Two shape-memory wires throw this lever through 7° to set or free a small brake, and a toggle spring keeps it at either end. Take its pivot, a 1.55 mm pin with 0.95 mm of length free for it, as the datum. All angles are given with the brake free; the lever turns clockwise to set it. The wires pull on insulating pegs of 1.5 mm diameter, 3.0 mm out at 180° and 2.6 mm out at 0°, with 1.6 N each. The 0.3 mm spring wire swivels in it 7.5 mm out at −93° and pushes with 0.4 N. A 10.4 mm gear turns about an axis 9.9 mm away at 76°. A pawl on the same pivot reaches the other way from the spring, and the pair must balance so that knocks don't throw the brake. Make 96 a year.

The forces are tiny: 1.6 N on a 3 mm arm is less than 5 N mm. Position and balance decide the shape.

It is a flat 0.8 mm plate of stainless 420, which leaves 0.15 mm of end play on the pivot, shared with the pawl. A laser cuts the outline, and the holes are drilled in a jig because their places set the wires' and the spring's leverage. They are 1.6 mm for the pivot, 1.55 mm for the pegs and 0.4 mm for the spring.

The spring's arm is only 1 mm wide, to keep its mass down. A round weight of 1.5 mm radius, 4 mm out at 40°, counters it, and the pawl's mass completes the balance. The weight clears the gear by 0.36 mm at the nearer end of the swing.

CAD program (CadQuery, mm):

```python
"""Spring lever. The origin lies on the gear's axis, at the plate's underside; the brief's datum is PIVOT."""

import math
import cadquery as cq


def polar(radius, angle, centre=(0, 0)):
    return centre[0] + radius * math.cos(math.radians(angle)), centre[1] + radius * math.sin(math.radians(angle))


PARKING_R = 5.2
PAWL_ANGLE = 198
PAWL_ARM = 8.4
PIVOT = polar(PAWL_ARM, PAWL_ANGLE + 90, polar(PARKING_R, PAWL_ANGLE))
LEVER_ARM = 7.5
LEVER_ANGLE = -93
LEVER_TIP = polar(LEVER_ARM, LEVER_ANGLE, PIVOT)
LEVER_T, LEVER_W, LEVER_HOLE, LEVER_EYE_R, LEVER_TIP_R, PEG_BOSS_R = 0.8, 1, 1.6, 1.4, 0.7, 1.2
LEVER_WEIGHT = polar(4, 40, PIVOT)
WEIGHT_R = 1.5
RELEASE_ARM, SET_ARM = 3, 2.6
ANCHORS = [polar(RELEASE_ARM, 180, PIVOT), polar(SET_ARM, 0, PIVOT)]
PEG_D = 1.5
PEG_PLAY = 0.05
SPRING_HOLE = 0.4


def disc(radius, at):
    return cq.Workplane("XY").center(*at).circle(radius).extrude(LEVER_T)


def bar(start, end, radius):
    dx, dy = end[0] - start[0], end[1] - start[1]
    return (
        cq.Workplane("XY")
        .center((start[0] + end[0]) / 2, (start[1] + end[1]) / 2)
        .slot2D(math.hypot(dx, dy) + 2 * radius, 2 * radius, math.degrees(math.atan2(dy, dx)))
        .extrude(LEVER_T)
    )


def lever_blank():
    """Drawn released."""
    return (
        disc(LEVER_EYE_R, PIVOT)
        .union(bar(*ANCHORS, PEG_BOSS_R))
        .union(disc(LEVER_TIP_R, LEVER_TIP))
        .union(bar(PIVOT, LEVER_TIP, LEVER_W / 2))
        .union(disc(WEIGHT_R, LEVER_WEIGHT))
        .union(bar(ANCHORS[1], LEVER_WEIGHT, PEG_BOSS_R))
    )


LEVER_HOLES = [(PIVOT, LEVER_HOLE), (LEVER_TIP, SPRING_HOLE), *((p, PEG_D + PEG_PLAY) for p in ANCHORS)]

part = lever_blank()
for at, d in LEVER_HOLES:
    part = part.cut(disc(d / 2, at))

result = part
```
